This is the rear wall of a sealed, oil-filled transformer tank. Three welded radiators hang behind it, propped by knees from the floor, and oil circulates through them by its own warmth. Heights are from the top of the tank floor, widths from the centreline.
- Meets the side walls' flanges, 5 mm thick, edge to edge at ±720 mm.
- Stands on the floor and reaches the cover's rim at 1,815 mm.
- Radiator headers lie at 0 and ±550 mm, centred at 216 and 1,424 mm high. Each is 115 wide and 52.5 mm high inside, and meets the wall through a 5 mm pad, 180 × 100 mm, with the same port.
- Four stiffening belts, each 100 mm high, are welded across the outside, centred at 365, 755, 1,145 and 1,535 mm.
- Gas pressure up to 75 kPa without permanent set.
- Oil inside, weather outside; all seams oil tight.
- 200 a year.

Pressure sets the thickness. The widest free strip lies between the floor and the lowest belt: 365 - 50 = 315 mm. With both edges held, 5 mm plate sees 0.075 × 315² / (2 × 5²) = 149 MPa from the gas, or about 180 MPa with at most 16 kPa of oil head added, well inside the 355 MPa of S355. It also matches the side flanges, so the upright butt welds join equal edges.

The plate stays flat, 1,440 × 1,815 mm, and the laser cuts outline and ports in one set-up.

Each of the six oil ports is 110 × 48 mm. That fills nearly the whole header and leaves just over 2 mm inside it all round, so solid plate backs the pad under the header's walls, and the oil meets little restriction. Their corners have a 6 mm radius to avoid a sharp notch in a stressed wall. All ports lie clear of the belts.

CAD program (build123d, mm):

```python
"""Tank rear.

The origin is the middle of the plate's outer face, 907.5 above the top of the tank floor; y points up and z into the tank.
WALL_TOP and RADIATOR_Z are heights over the underside of the transformer's base, 105 below the top of the floor.
"""

from build123d import *

BASE_H = 100
SIDE_T = 5
FLOOR_T = 5
FLOOR_Z = BASE_H + FLOOR_T
WALL_TOP = 1920
TANK_H, TANK_MID = WALL_TOP - FLOOR_Z, (WALL_TOP + FLOOR_Z) / 2
REAR_T, REAR_X = SIDE_T, 720  # the rear plate is butt welded between the sides' flanges
RADIATORS, RADIATOR_PITCH, RADIATOR_Z = 3, 550, 925  # their middle is 145 above the coils', which drives the oil round
TROUGH_H = 55
TROUGH_T = 2.5
TROUGH_SPAN = 1150
OIL_PORT = (110, 48)
OIL_PORT_R = 6
OIL_PORT_UP = (TROUGH_H + TROUGH_T) / 2

with BuildPart() as p:
    with BuildSketch():
        Rectangle(2 * REAR_X, TANK_H)
        with Locations((0, RADIATOR_Z - TANK_MID)), GridLocations(RADIATOR_PITCH, TROUGH_SPAN + 2 * OIL_PORT_UP, RADIATORS, 2):
            RectangleRounded(*OIL_PORT, OIL_PORT_R, mode=Mode.SUBTRACT)
    extrude(amount=REAR_T)

result = p.part
```
